A small gearmotor turns a prosthetic wrist through this pinion. Stations are in mm along its axis, toward the motor.

- Meshes with an internal gear of 72 teeth, module 0.5, 20 degrees, shift +0.4, on a centre distance of 15 mm. The ratio is 6:1, and the gear's teeth end at 13.6.
- Motor shaft: 3 mm with a flat 1.2 mm from its axis, tip at 12.1.
- The gearhead's boss ends at 16.5. In front of it, a plate with a 5 mm hole reaches to 14.
- A bronze bracket supports the outer end in a 2.5 mm bore, 8 to 10.2.
- Torque 0.125 N m lasting, 0.22 N m at peak, in both directions.
- Greased, without seals; ten a year.

A ratio of 6:1 against 72 teeth means 12 teeth. Cut normally, so few would be undercut; avoiding that needs a shift of (17 − 12)/17 = 0.29. I take 0.4, which matches the gear and keeps the 15 mm centres.

At peak, the teeth carry 0.22 N m/3 mm = 73 N over about 3 mm of width, so the pinion is hobbed from 42CrMo4 and hardened. The root circle of 5.15 mm leaves 1.1 mm of steel round the motor's shaft.

The bore has a flat to match the shaft. It is blind, so it is drilled 2.4 mm and, after hardening, spark-eroded to its shape. It continues through a 4.6 mm hub that passes the plate's hole, for more length on the shaft. The short relief at its bottom is the end of the drilled hole; it is narrower than the bore, so a broach couldn't run out into it.

In front, a stub of 2.46 mm runs in the bracket, so the gearhead's bearing doesn't take the tooth force alone. It is ground after hardening.

The model, in CadQuery:

```python
"""Wrist pinion."""

import math
import cadquery as cq

PIVOT_PLAY = 0.04
LEAD_IN = 0.3


def polar(radius, degrees):
    return radius * math.cos(math.radians(degrees)), radius * math.sin(math.radians(degrees))


MODULE = 0.5
BACKLASH = 0.04
WRIST_PINION = 12
WRIST_SHIFT = 0.4
WRIST_PINION_X = (10.5, 13.7)
PINION_STUB, PINION_HUB, PINION_BORE_X = (2.5, 7.9), (4.6, 15.9), 11.8  # diameter and end of each
WRIST_SHAFT = (3, 1.2)


def dee(plane, d, flat):
    """A round section with a flat, which faces -x."""
    half = math.sqrt((d / 2) ** 2 - flat**2)
    return plane.moveTo(-flat, -half).threePointArc((d / 2, 0), (-flat, half)).close()


def tooth_flank(teeth, shift, backlash, low, high):
    """Radius and half angle of an involute tooth of 20 degrees at its foot, middle and tip."""
    pressure, pitch = math.radians(20), MODULE * teeth / 2
    base, involute = pitch * math.cos(pressure), lambda a: math.tan(a) - a
    half = (MODULE * (math.pi / 2 + 2 * shift * math.tan(pressure)) - backlash) / (2 * pitch) + involute(pressure)
    foot = max(low, base)
    return [(r, math.degrees(half - involute(math.acos(base / r)))) for r in (foot, (foot + high) / 2, high)]


def gear_outline(plane, teeth, shift=0, backlash=BACKLASH):
    """Involute teeth, the first on +x."""
    low, high = MODULE * (teeth / 2 + shift - 1.25), MODULE * (teeth / 2 + shift + 1)
    (foot, wide), (middle, mean), (_, narrow) = tooth_flank(teeth, shift, backlash, low, high)
    step = 360 / teeth
    outline = plane.moveTo(*polar(low, -wide))
    for at in (k * step for k in range(teeth)):
        if foot > low:
            outline = outline.lineTo(*polar(foot, at - wide))
        outline = (
            outline.threePointArc(polar(middle, at - mean), polar(high, at - narrow))
            .threePointArc(polar(high, at), polar(high, at + narrow))
            .threePointArc(polar(middle, at + mean), polar(foot, at + wide))
        )
        if foot > low:
            outline = outline.lineTo(*polar(low, at + wide))
        outline = outline.threePointArc(polar(low, at + step / 2), polar(low, at + step - wide))
    return outline.close()


stub = (
    cq.Workplane("XY", origin=(0, 0, PINION_STUB[1]))
    .circle((PINION_STUB[0] - PIVOT_PLAY) / 2)
    .extrude(WRIST_PINION_X[0] - PINION_STUB[1])
    .faces("<Z")
    .chamfer(LEAD_IN)
)
toothing = gear_outline(
    cq.Workplane("XY", origin=(0, 0, WRIST_PINION_X[0])), WRIST_PINION, WRIST_SHIFT
).extrude(WRIST_PINION_X[1] - WRIST_PINION_X[0])
hub = (
    cq.Workplane("XY", origin=(0, 0, WRIST_PINION_X[1]))
    .circle(PINION_HUB[0] / 2)
    .extrude(PINION_HUB[1] - WRIST_PINION_X[1])
)

bore = dee(
    cq.Workplane("XY", origin=(0, 0, PINION_BORE_X)), WRIST_SHAFT[0], WRIST_SHAFT[1] + 0.02
).extrude(PINION_HUB[1] - PINION_BORE_X)

# the hole below the bore ends in a drill's point
drill_r, drill_depth = WRIST_SHAFT[1], 0.4
drill = (
    cq.Workplane("XZ", origin=(0, 0, PINION_BORE_X))
    .polyline([(0, 0), (drill_r, 0), (drill_r, -drill_depth), (0, -drill_depth - 0.6 * drill_r)])
    .close()
    .revolve(360, (0, 0, 0), (0, 1, 0))
)

pinion = toothing.union(stub).union(hub).cut(bore).cut(drill)

result = pinion
```
